This one links a transformer's neutral terminal to its tank, outside, in the weather. Normal current is up to 83 A, and a fault can send 4 kA for a moment.

Take the centre of the tank pad's face as datum, x right, y up, z out. The pad's flat face is 26 mm across and takes a 1/2 inch bolt along z. The terminal is an upright blade, 6 mm thick, in the plane x = 0. Use its right face, at x 3, and its hole at y 82.8, z 64, with an M12 bolt along x. So the two seats stand at right angles. The terminal sits on porcelain, which must not be strained when the bolts are tightened. The next live terminal is about 110 mm to the right; leave 30 mm of air. Yearly need: 1,000.

The strap must carry current, turn its face through a right angle, and give a little, because porcelain and a welded pad never line up exactly. I use 2 mm copper sheet, laser-cut and creased.

At its narrowest, between the second and third creases, the strip is about 25 mm wide: 25 × 2 = 50 mm², or 83 / 50 = 1.7 A/mm². Five creases take it from the blade's face to the pad's. Between them it bows out to about z 85 and right to x 63, and that longer path gives it some spring. It stays well over 30 mm from the next terminal.

The foot covers the pad's whole 26 mm face. Less the 14 mm hole, that leaves about 375 mm² of contact. The blade end has a 14 mm hole too, which leaves room to shift the strap before tightening. Every crease has an inside radius of one thickness. The copper stays bare.

The part in build123d (millimetres):

```python
"""Neutral strap. Its origin is the face of the neutral pad."""

from math import cos, radians, tan
from build123d import *

BOSS_L = 13
NEUTRAL_PAD_Z = 997
LV_Z = 1102
SPADE_T = 6
SPADE_HOLES = 77
NEMA_PITCH = 44.45
NEUTRAL_T = 2


def discs(d, places, plane=Plane.XY):
    with BuildSketch(plane) as sketch:
        with Locations(*places):
            Circle(d / 2)
    return sketch.sketch


def neutral_strap_faces():
    """On the neutral strap's middle plane: its five creases from spade to pad, and the free corners of its head and foot."""
    x, z, out = (SPADE_T + NEUTRAL_T) / 2, NEUTRAL_T / 2, SPADE_HOLES - BOSS_L
    creases = [(Vector(x, 58, out + 15), Vector(x, 63, out - 18))]
    for left, (right_x, right_z) in [((19, 45, 85), (37, 56)), ((34, 35, 88), (65, 69)), ((21, 13, 43), (57, 33)), ((10, 16, z), (42, z))]:
        a, b = creases[-1]
        normal = (b - a).cross(Vector(left) - a)
        creases.append((Vector(left), Vector(right_x, a.Y - (normal.X * (right_x - a.X) + normal.Z * (right_z - a.Z)) / normal.Y, right_z)))
    head = [Vector(x, y, out + dz) for y, dz in [(96, -18), (102, -12), (102, 9), (96, 15)]]
    foot = [Vector(u, v, z) for u, v in [(21, -22), (13, -24), (-2, -20), (-13, -9), (-19, 9), (-6, 19)]]
    return creases, head, foot


creases, head, foot = neutral_strap_faces()
half, mid = NEUTRAL_T / 2, 1.5 * NEUTRAL_T
faces, bends = [head], []
for (a, b), before, after in zip(creases, [head, *creases], [*creases[1:], foot]):
    along = (b - a).normalized()
    back, on = [(p[0] - a - along * (p[0] - a).dot(along)).normalized() for p in (before, after)]
    angle = 180 - back.get_angle(on)
    setback = mid * tan(radians(angle / 2))
    centre = a + (back + on).normalized() * (mid / cos(radians(angle / 2)))
    spoke = (a + back * setback - centre).normalized()
    section = Face(Wire.make_polygon([p + back * setback + spoke * s for p, s in [(a, -half), (b, -half), (b, half), (a, half)]]))
    bends.append((section, Axis(centre, spoke.cross(-back)), angle))
    faces[-1] = [*faces[-1], a + back * setback, b + back * setback]
    faces.append([b + on * setback, a + on * setback])
faces[-1] += foot[::-1]
with BuildPart() as strap:
    for k, corners in enumerate(faces):
        face = Face(Wire.make_polygon(corners))
        extrude(face.translate(face.normal_at() * -half), NEUTRAL_T)
        if k < len(bends):
            revolve(*bends[k])
    Cylinder(7, 2 * NEUTRAL_T, mode=Mode.SUBTRACT)
    extrude(discs(14, [(LV_Z - NEMA_PITCH / 2 - NEUTRAL_PAD_Z, SPADE_HOLES - BOSS_L)], Plane.YZ), SPADE_T, mode=Mode.SUBTRACT)

result = strap.part
```
